The collar joins the robot's forearm to its wrist. Measure from its front face, at the wrist; the forearm's face is 122 mm behind.

- Front: a 125.84 mm spigot, 6 long, enters; 12 M8 screws on a 145 circle, 19 mm into the collar.
- Rear: the same spigot; 12 M8 on 168, up to 17 mm in. Both circles start 15° from the top.
- Inside, a seal flange 118 mm across reaches 14 mm in, and drive shafts pass through.
- At 78 mm, 45° from the top toward the hose side, an M16 post with 14 mm of thread carries the tool hose.
- At 76 mm, level on the hose side, customers want a flat with two M6 threads 44 apart.

The drives can put 2,000 N m on it in bending and in torsion. Each kilo here costs the shoulder about 24 N m. IP54; 600 yearly.

Weight this far out is expensive, so the collar is A356. A ring with a pad, at this volume, is a sand casting round one core, with its ends turned.

The front screws set the wall. Between the 126 mm seat and a 164 mm outside, an M8 thread on 145 has 5.5 mm of metal on either side. Behind the seat the bore is 120 mm. That section sees only 2,000 N m / 309,000 mm³ = 6.5 MPa in bending, so the joints govern, not the tube.

The rear circle is wider, so the collar steps out to 184 mm. The step is 26 mm long, enough to hold the blind threads.

The post screws into the wall at a 32 mm spot face, where about 20 mm of metal takes its whole thread. The customers' flat is milled on a cast pad, so it doesn't thin the wall.

CAD program (CadQuery, mm):

```python
"""Wrist collar. x runs back toward the forearm from the wrist centre, so the front face is at x = 196; z is up, and the hose side is -y."""

import math
import cadquery as cq

PITCH = {6: 1, 8: 1.25, 16: 2}
TAP_DRILL = {6: 5, 8: 6.8, 16: 14}
STOCK = 3  # on cast faces that are machined
LEAD_IN = 0.5

COLLAR_X = 318
NECK_X = 196
SPIGOT_D = 126
BORE_D = 120
COLLAR_SKIN = [(NECK_X, 82), (288, 82), (292, 92), (COLLAR_X, 92)]  # x, radius
COLLAR_BORE = [
    (COLLAR_X, SPIGOT_D / 2 + LEAD_IN),
    (COLLAR_X - LEAD_IN, SPIGOT_D / 2),
    (COLLAR_X - 10, SPIGOT_D / 2),
    (COLLAR_X - 10, BORE_D / 2 + LEAD_IN),
    (COLLAR_X - 10 - LEAD_IN, BORE_D / 2),
    (NECK_X + 16 + LEAD_IN, BORE_D / 2),
    (NECK_X + 16, BORE_D / 2 + LEAD_IN),
    (NECK_X + 16, SPIGOT_D / 2),
    (NECK_X + LEAD_IN, SPIGOT_D / 2),
    (NECK_X, SPIGOT_D / 2 + LEAD_IN),
]
COLLAR_SCREWS = (8, 35, 18, 168)  # size, length, grip, circle
NECK_SCREWS = (8, 35, 16, 145)
COLLAR_FACE = cq.Plane(origin=(COLLAR_X, 0, 0), xDir=(0, 0, 1), normal=(1, 0, 0))
NECK_FACE = cq.Plane(origin=(NECK_X, 0, 0), xDir=(0, 0, 1), normal=(-1, 0, 0))
POST_LEAN = math.radians(45)
POST_AT = cq.Plane(
    origin=(274, -80 * math.sin(POST_LEAN), 80 * math.cos(POST_LEAN)),
    xDir=(1, 0, 0),
    normal=(0, -math.sin(POST_LEAN), math.cos(POST_LEAN)),
)
PAD_X, PAD_Y = 272, -86
PAD_LENGTH, PAD_WIDTH, PAD_DEPTH = 92, 26, 4
COLLAR_PAD = cq.Plane(origin=(PAD_X, PAD_Y, 0), xDir=(0, 0, 1), normal=(0, -1, 0))


def tapped(places, d, depth):
    """What drill and tap take away at places, which lie at the mouths with z out of the metal."""
    core = TAP_DRILL[d]
    deep = depth + 2 * PITCH[d]
    tool = (
        cq.Workplane("XZ")
        .polyline([
            (0, 0),
            (d / 2, 0),
            (d / 2, -depth),
            (core / 2, -depth),
            (core / 2, -deep),
            (0, -deep - 0.182 * core),
        ])
        .close()
        .revolve(360, (0, 0), (0, 1))
        .val()
    )
    return places.eachpoint(lambda loc: tool.moved(loc), True)


def screw_holes(face, size, length, grip, circle):
    """Blind threads for a ring of screws."""
    places = cq.Workplane(face).polarArray(circle / 2, 15, 360, 12)
    return tapped(places, size, math.ceil(length - grip + 2 * PITCH[size]))


def collar_pad():
    """A rib across the parting, with draft both ways."""
    low, high = PAD_Y - STOCK, -62
    outline = cq.Sketch().rect(22, high - low).vertices().fillet(4)
    return (
        cq.Workplane("XY", origin=(PAD_X, (low + high) / 2, 0))
        .placeSketch(outline)
        .extrude(35, taper=2)
        .mirror("XY", union=True)
    )


collar = (
    cq.Workplane("XY")
    .polyline(COLLAR_SKIN + COLLAR_BORE)
    .close()
    .revolve(360, (0, 0), (1, 0))
    .edges(cq.selectors.NearestToPointSelector((288, 0, 0)))
    .fillet(3)
    .union(collar_pad())
)

pad_cut = (
    cq.Workplane(COLLAR_PAD)
    .rect(PAD_LENGTH, PAD_WIDTH)
    .extrude(PAD_DEPTH)
    .edges("|Y")
    .fillet(10)
)
post_seat = cq.Workplane(POST_AT).circle(32 / 2).extrude(13)

result = (
    collar.cut(pad_cut)
    .cut(screw_holes(COLLAR_FACE, *COLLAR_SCREWS))
    .cut(screw_holes(NECK_FACE, *NECK_SCREWS))
    .cut(post_seat)
    .cut(tapped(cq.Workplane(POST_AT).pushPoints([(0, 0)]), 16, 25))
    .cut(tapped(cq.Workplane(COLLAR_PAD).pushPoints([(-22, 0), (22, 0)]), 6, 8))
)
```
